This cover closes the upper outer side of the left thigh of a child's exoskeleton. It fixes to a flat frame plate with M4 threaded holes at 58 mm ahead and 112 below the hip axis, and at 54 behind and 110 below. A cable comes in over the cover's top to a clip 47 mm below the axis, which stands 20 mm off the plate; from 70 mm below the axis down, wiring stands up to 26 mm off it. A lower cover is glued to it along a seam 128 mm below the axis, which drops to 152 below at 104 ahead. A round skirt of 88 mm radius about the hip axis sits inside its top, and the thigh turns round that from 20° back to 70° forward. The hip arm runs rearward: its underside is level with the axis to 114 mm behind, and 28 mm below it from 140 on. A separate panel closes the front toward the child. Two a year.

A mould can't pay for two pieces, so I print the shell from PA12 powder, 2.4 mm thick, and paint it. Printing also gives the two screw posts as part of the shell. They are hollow, 14 mm outside and 9 inside, and stand on the plate with a 3 mm floor, so short M4 screws hold the shell from outside.

The outside of the side wall stands about 35 mm off the plate at the seam, over the wiring, and about 20 at the top. The inner side is open from 91 mm ahead of the axis, which leaves almost 4 mm round the skirt.

When the thigh swings 20° back, the arm sinks toward the shell. The rear of the top is scooped down to 90 mm below the axis for it. The front has a large opening that the separate panel covers. A shallow groove, 1.6 mm wide and 0.8 deep, marks the surface.

CAD program (CadQuery, mm):

```python
"""Upper thigh shell left.

The hip axis runs along x through y = 0, z = 650. Ahead is -y, up is +z, and the frame plate's outer face lies at x = 241.75.
"""

import math
import cadquery as cq

Z = cq.Vector(0, 0, 1)
LEG_X = 210
PLATE = 6.35
GAP = 50.8
HALF = GAP / 2 + PLATE
THIGH_POSTS = [(-58, 538), (54, 540)]
WALL = 2.4
POST_D = 14
POST_BORE = 9
POST_FLOOR = 3
SEAM_W, SEAM_DEPTH = 1.6, 0.8
CLEAR = {3: 3.4, 4: 4.5, 5: 5.5, 6: 6.6, 8: 9, 10: 11}


def outline(work, nodes):
    """Draws a closed wire through corners (u, v) and rounded corners (u, v, radius)."""
    corners = [cq.Vector(n[0], n[1]) for n in nodes]
    for k, (at, node) in enumerate(zip(corners, nodes)):
        radius = node[2] if len(node) > 2 else 0
        go = work.lineTo if k else work.moveTo
        if radius:
            before = (corners[k - 1] - at).normalized()
            after = (corners[(k + 1) % len(corners)] - at).normalized()
            half = before.getAngle(after) / 2
            back = radius / math.tan(half)
            start, end = at + before * back, at + after * back
            mid = at + (before + after).normalized() * (radius / math.sin(half) - radius)
            work = go(start.x, start.y).threePointArc((mid.x, mid.y), (end.x, end.y))
        else:
            work = go(at.x, at.y)
    return work.close()


def side(nodes, x):
    return outline(cq.Workplane("YZ", origin=(x, 0, 0)), nodes)


def front(nodes, y):
    return outline(cq.Workplane("XZ", origin=(0, y, 0)), nodes)


def rods(spots, x, d, length):
    return cq.Workplane("YZ", origin=(x, 0, 0)).pushPoints(spots).circle(d / 2).extrude(length)


def inset(nodes, by):
    """The corners of an anticlockwise outline, moved inward."""
    moved = []
    for a, b, c in zip(nodes[-1:] + nodes, nodes, nodes[1:] + nodes[:1]):
        n, m = (Z.cross(cq.Vector(q[0] - p[0], q[1] - p[1]).normalized()) for p, q in ((a, b), (b, c)))
        at = cq.Vector(b[0], b[1]) + (n + m) * (by / (1 + n.dot(m)))
        moved.append((at.x, at.y, max(b[2] - math.copysign(by, n.cross(m).z), 0.5)))
    return moved


def skin(rows, wall=0, ends=(0, 0)):
    """A smooth body through rows of (z, corners). With a wall: the room inside it, its first and last row shifted by ends."""
    shifts = [ends[0], *[0] * (len(rows) - 2), ends[1]]
    wires = [
        outline(cq.Workplane("XY", origin=(0, 0, z + shift)), inset(nodes, wall)).val()
        for (z, nodes), shift in zip(rows, shifts)
    ]
    return cq.Workplane(obj=cq.Solid.makeLoft(wires))


OUTER_X = LEG_X + HALF


def thigh_rows(inner=146):
    """Rows of: z, y of the front, x of the crease, x and y of the side's front edge, y of the rear."""
    rows = [
        (330, -103, 246, 293, -42, 108),
        (400, -106, 243, 292, -46, 111),
        (480, -108, 236, 283, -52, 114),
        (560, -106, 229, 272, -57, 114),
        (615, -104, 226, 265, -59, 112),
        (639, -98, 224, 260, -58, 108),
    ]
    return [
        (z, [(inner, y + 3, 12), (crease, y, 14), (x, edge, 18), (x + 2, 48, 40), (242, rear, 30), (inner, rear, 12)])
        for z, y, crease, x, edge, rear in rows
    ]


THIGH_SEAM = [(-130, 494), (-104, 498), (-44, 522), (130, 522)]
THIGH_LINE = [(130, 626, 0), (206, 626, 5), (214, 613, 5), (310, 613, 0)]

rows = thigh_rows()
shell = skin(rows)

# seam line, sunk into the front and side
ribbon = [*THIGH_LINE, (310, 613 + SEAM_W), *inset(THIGH_LINE, SEAM_W)[-2:0:-1], (130, 626 + SEAM_W)]
shell = shell.cut(front(ribbon, 30).extrude(280).cut(skin(rows, SEAM_DEPTH, (-1, 1))))

# hollow posts that stand on the frame and take M4 screws
room = skin(rows, WALL, (-1, 1)).cut(rods(THIGH_POSTS, OUTER_X, POST_D, 150))
shell = (
    shell.cut(room)
    .cut(rods(THIGH_POSTS, OUTER_X, CLEAR[4], POST_FLOOR))
    .cut(rods(THIGH_POSTS, OUTER_X + POST_FLOOR, POST_BORE, 150))
)

# open toward the child
shell = shell.cut(cq.Workplane("XY", origin=(130, -91, 300)).box(40, 194, 360, centered=False))

# room for the hip arm
hip_arm = [(-50, 645), (-4, 626, 30), (60, 596, 40), (100, 560, 20), (130, 560), (130, 645)]
shell = shell.cut(side(hip_arm, 130).extrude(190))

# opening in the front
opening = [
    (130, 390), (191, 390), (189, 426, 6), (164, 430, 6), (156, 458, 10), (162, 482, 4), (180, 492, 8),
    (186, 506), (226, 546, 60), (240, 580, 20), (222, 596, 10), (130, 596),
]
shell = shell.cut(front(opening, -130).extrude(-66))

# only the part above the seam
shell = shell.cut(side([*THIGH_SEAM, (130, 300), (-130, 300)], -320).extrude(640))

result = shell
```
